Job: a plain bearing where a gas spring pulls on a robot's arm. The joint swings slowly back and forth all day, and is hosed down every night.

The bush is pressed into a steel eye with a 30 mm bore, 40 mm long. A hardened, chromed pin of 24.98 mm runs in it. Allow close to 0.1 mm of running play once fitted, and reckon that pressing closes the bore by about 0.035 mm.

Grease arrives through the pin, from a 4 mm cross hole that opens 29 mm from the eye's rear face. The grease must stay in and the wash water out, at both ends. There is no room for seals outside the eye, because the lever's cheeks stand 4 mm away.

Load 30 kN, at times 42 kN. 100 a year.

The seals have to live inside the bush. Near each end, 1.5 mm from the face, a groove 2 mm wide takes an O-ring of 1.5 mm cord, squeezed by 20% on the pin. A third groove, 3 mm wide and 0.75 mm deep, lies 29 mm from the rear face, right over the pin's grease hole, and spreads the grease round the pin.

The grooves leave about 32 mm of bearing length. At 42 kN that is 42,000 / (25 × 32) = 52 MPa, which greased phosphor bronze takes at slow swing.

The bore is turned to 25.10 mm. Pressing brings it to about 25.07 mm and leaves 0.09 mm of play. The outside is 30.04 mm, for the press fit. Bore, grooves and outside are turned in one chucking, so the thin wall stays even.

The model, in build123d:

```python
"""Front bush."""

import math
from build123d import *

LEAD = 0.8  # lead-in of bores and spigots
TIGHT = 0.02  # on the radius of what is pressed in
GROOVE_1_5 = 1.2
ROD_EYE_W = 40
REAR_PIN_R = 22.5
FRONT_PIN_R = 12.5
BUSH_WALL = 2.5
REAR_BUSH, FRONT_BUSH = ([(r + 0.05, 0, 0.5), (r + BUSH_WALL + TIGHT, 0, LEAD), (r + BUSH_WALL + TIGHT, length, LEAD), (r + 0.05, length, 0.5)] for r, length in ((REAR_PIN_R, 50), (FRONT_PIN_R, ROD_EYE_W)))
FRONT_BUSH_GROOVES = [(FRONT_PIN_R + GROOVE_1_5, z, z + 2) for z in (1.5, ROD_EYE_W - 3.5)]
FRONT_GREASE_GROOVE = (FRONT_PIN_R + 0.8, 27.5, 30.5)


def outline(points):
    """A flat face through (u, v) points; a third number rounds that corner."""
    clockwise = sum(a[0] * b[1] - a[1] * b[0] for a, b in zip(points, points[1:] + points[:1])) < 0
    face = Face(Wire.make_polygon([p[:2] for p in (points[::-1] if clockwise else points)]))
    for u, v, radius in (p for p in points if len(p) > 2):
        face = face.fillet_2d(radius, [face.vertices().sort_by_distance((u, v, 0))[0]])
    return face


def chamfered(profile):
    """A turned profile of (r, z) points; a third number chamfers that corner."""
    points = []
    for before, corner, after in zip(profile[-1:] + profile[:-1], profile, profile[1:] + profile[:1]):
        if len(corner) == 2:
            points.append(corner)
            continue
        for other in (before, after):
            share = corner[2] / math.dist(corner[:2], other[:2])
            points.append((corner[0] + (other[0] - corner[0]) * share, corner[1] + (other[1] - corner[1]) * share))
    return points


def spun(section, plane=Plane.XY, mode=Mode.ADD):
    """Revolves a face drawn in (r, z) about the plane's normal."""
    add(plane * Solid.revolve(Plane.XZ * section, 360, Axis.Z), mode=mode)


def turned(profile, plane=Plane.XY, mode=Mode.ADD):
    spun(outline(chamfered(profile)), plane, mode)


def drill(*patterns):
    for holes in patterns:
        if holes.slot:
            extrude(holes.slot_outlines(), holes.depth, dir=-holes.face.z_dir, mode=Mode.SUBTRACT)
            continue
        r, core, (sink_d, sink_depth) = holes.d / 2, holes.drill_d / 2, holes.sink
        profile = [(0, 0), (sink_d / 2, 0), (sink_d / 2, -sink_depth)] if sink_d else [(0, 0)]
        profile += [(r, -sink_depth), (r, -holes.depth)]
        if holes.drill_depth > holes.depth:
            profile += [(core, -holes.depth), (core, -holes.drill_depth)]
        point = 0 if holes.through or holes.flat else core / math.tan(math.radians(59))
        cutter = Solid.revolve(Plane.XZ * outline(profile + [(0, -holes.drill_depth - point)]), 360, Axis.Z)
        add([holes.face.location * Pos(u, v) * cutter for u, v in holes.points], mode=Mode.SUBTRACT)


def groove(floor, start, end, inside=False):
    lip = floor / 2 if inside else floor + 10
    turned([(floor, start), (lip, start), (lip, end), (floor, end)], mode=Mode.SUBTRACT)


profile = FRONT_BUSH
grooves = ()
inner_grooves = [*FRONT_BUSH_GROOVES, FRONT_GREASE_GROOVE]
holes = ()

with BuildPart() as part:
    turned(profile)
    for size in grooves:
        groove(*size)
    for size in inner_grooves:
        groove(*size, inside=True)
    drill(*holes)

result = part.part
```
